- Job: floor of a welded tool cabinet. It ties the outer walls together and locates two inner walls that carry the drawers.
- Datum: middle of the cabinet in plan, lower edge of the body at z = 0; x to the right, y to the rear.
- Outer side walls: inner faces at x = ±329.1 mm. Front rail: inner face at y = -214.1 mm. Back wall: front face at y = 211.4 mm. All are welded on.
- The inner walls, 0.91 mm thick, stand at z = 25 mm, centred on x = ±269.5 mm. Each has two tabs, 14 mm wide and 4 mm long, at y = -152 and +136 mm. They set the width for the drawer slides, so their place matters to a few tenths.
- Castor channels are welded on from below.
- Load: about 610 N of tools per inner wall, shared with the back and the front posts.
- Oil and coolant on the floor below. 1,500 a year.

The floor has to meet four walls and hold two more in exact places. I make it a shallow pan from 0.91 mm DC01 sheet with all four edges turned down 25 mm. The flanges bring the floor up to the height at which the inner walls stand, stiffen its edges and give each outer wall a wide lap to weld to.

At 1,500 a year it is laser-cut and folded, then powder-coated after welding. The flanges stop 2.5 mm short of the corners, so the four bends do not run into each other and no corner needs closing.

The four slots are cut in the same laser set-up as the outline. They are 1.11 mm wide for a 0.91 mm wall, which leaves 0.2 mm of play across the bay, where it counts. Lengthwise they are 16 mm for a 14 mm tab, so the floor drops on easily.

The model, in FreeCAD:

```python
"""Bottom."""

import FreeCAD as App
import Part
from FreeCAD import Vector

SHEET, HEAVY = 0.91, 2.66  # 20 and 12 gauge
BEND_R = 1
RELIEF = 2.5  # a fold stops this far short of an open corner
TAB_SLOT = (SHEET + 0.2, 16)
WIDTH = 660
DEPTH = 430
POST = 60
SKIRT = 25
SIDE_X, FACE_Y = WIDTH / 2, DEPTH / 2
BACK_T = HEAVY
WALL_X = SIDE_X - POST - SHEET
BACK_Y = FACE_Y - SHEET - BACK_T
RECESS = 26
SLIDE_BACK = 2
WALL_RIVETS = (35, 323)
PAN_Y = RECESS - FACE_Y
SLIDE_Y = PAN_Y + SLIDE_BACK


def fold(length, width):
    """A sheet folded down along the two edges that run along X."""

    def block(w, h, r):
        box = Part.makeBox(length, w, h, Vector(-length / 2, -w / 2, 0))
        edges = [
            e
            for e in box.Edges
            if e.BoundBox.ZMin > h / 2 and e.BoundBox.XLength > length / 2
        ]
        return box.makeFillet(r, edges)

    return block(width, SKIRT, BEND_R + SHEET).cut(
        block(width - 2 * SHEET, SKIRT - SHEET, BEND_R)
    )


x, front = SIDE_X - SHEET, SHEET - FACE_Y
depth = BACK_Y - front

bottom = (
    fold(2 * (x - RELIEF), depth)
    .fuse(fold(depth - 2 * RELIEF, 2 * x).rotated(Vector(0, 0, 0), Vector(0, 0, 1), 90))
    .removeSplitter()
    .translated(Vector(0, (front + BACK_Y) / 2, 0))
)

slot_x = WALL_X + SHEET / 2
slot_w, slot_l = TAB_SLOT
slots = [
    Part.makeBox(
        slot_w,
        slot_l,
        SHEET,
        Vector(sx - slot_w / 2, SLIDE_Y + y - slot_l / 2, SKIRT - SHEET),
    )
    for y in WALL_RIVETS
    for sx in (-slot_x, slot_x)
]

result = bottom.cut(slots)
Part.show(result)
```
